Keep the rear wheel of a pool robot on its hollow axle.

Zero is the axle's outer end. Its bore is 12.4 mm there and narrows evenly to 11.7 mm at 31 mm deep, where a boss 7 mm across, cored 2.8 mm, faces outward. The wheel's hub has an inward lip from 0.3 to 2.3 mm outside the axle's end, with a hole of 12.8 mm. The wheel turns at 32 rpm and must stay free endwise. A cover on the wheel leaves a hole of 19.4 mm, through which this piece goes in.

The worst pull is the whole robot, full of water, hanging by one wheel: 150 N outward. It runs wet in chlorinated water with fine grit, and has to come out again for service. Each robot has two rear wheels, so we need 40,000 a year.

The only boss to screw to lies 31 mm inside the axle, so the piece is a long cup with a head. Its floor sits on the boss and is held by a 3.5 mm thread-forming screw, whose head is sunk deep inside.

The stem follows the bore's taper with just under 0.2 mm of play all round, so the axle steadies it against tilting. The head is 18.5 mm across: it passes the 19.4 mm hole and overlaps the hub's 12.8 mm hole by nearly 3 mm all round. Its underside stands 2.6 mm outside the axle's end, 0.3 mm clear of the lip. The length sets this play, so tightening the screw can't clamp the wheel.

At 150 N the stem's thinnest ring, 11.4 mm outside and 7.8 mm inside, carries 150 / 54 = 2.8 MPa. Glass-filled PP has ample reserve, doesn't corrode, and moulds with walls of about 2 mm in a plain tool.

The part in OpenSCAD (millimetres):

```openscad
// Axle plug. Keeps a rear wheel on its bushing: it reaches down the hollow axle, and is screwed to the boss in there
//
// z runs outward from the robot's middle plane: the hollow axle's outer end lies at z = 128.2, and AXLE_END is the underside of this piece's head, 2.6 further out.

$fn = 96;

CLEAR = 3.9;
AXLE_END = 130.8;
RETAINER_D = 18.5;
STUB_BORE = 12.4;
PLUG_SEAT = 97;
WALL = 2.5;

r = RETAINER_D / 2;
stem = STUB_BORE / 2 - 0.15;
floor_z = PLUG_SEAT + WALL;
top = AXLE_END + 2;

rotate_extrude()
    polygon([
        [CLEAR / 2, PLUG_SEAT],
        [stem - 0.8, PLUG_SEAT],
        [stem - 0.35, PLUG_SEAT + 1],
        [stem, AXLE_END],
        [r, AXLE_END],
        [r - 0.05, top - 0.5],
        [r - 0.75, top],
        [stem - 1.8, top],
        [stem - 2.15, floor_z],
        [CLEAR / 2, floor_z]
    ]);
```
